The blade that squares cartons on our conveyor is a folded channel, open at the back, and it needs stiffening across its section. Inside, the channel is 70.7 mm high and 27.3 mm deep from its web to the edges of its flanges. The two inner bends have a 2.7 mm radius.

The blade stands on two posts welded under the lower flange. A cylinder pulls with up to 480 N, so 240 N passes at each post, about 40 mm above the post's top. One stiffener goes over each post and one near each end of the channel. Nothing may stick out behind the flanges. Four per conveyor makes 600 a year; they are painted with the blade.

Without a cross wall, the lower flange would have to bend to carry 240 N × 0.04 m, about 10 N m, into each post. A flat rib ties web and both flanges together at that point. It also keeps the channel's ends square.

It is cut from 2.66 mm S235 and welded in before powder coating. A flat blank with no bend or hole is the cheapest thing that does this at 600 a year.

The rib fills the channel's full 70.7 mm height, so it touches both flanges and the web and can be welded along all three. It is 25.3 mm deep, which sets it 2 mm inside the flange edges. The two corners at the web are cut off by 4 mm, because square ones would ride on the 2.7 mm bends and hold the rib away from the web.

The part in CadQuery (millimetres):

```python
"""Pusher rib, lying flat. x runs across the conveyor from its middle, toward the blade's web; y is the height over the underside of the conveyor's frames."""

import cadquery as cq

GAUGE = 2.66
PUSHER_Y = -200
PUSHER_Z0 = 152
PUSHER_Z1 = 228
PUSHER_W = 30

y0, y1, z0, z1 = PUSHER_Y - PUSHER_W + 2, PUSHER_Y - GAUGE, PUSHER_Z0 + GAUGE, PUSHER_Z1 - GAUGE

result = (
    cq.Workplane("XY")
    .polyline([(y0, z0), (y1 - 4, z0), (y1, z0 + 4), (y1, z1 - 4), (y1 - 4, z1), (y0, z1)])
    .close()
    .extrude(GAUGE)
)
```
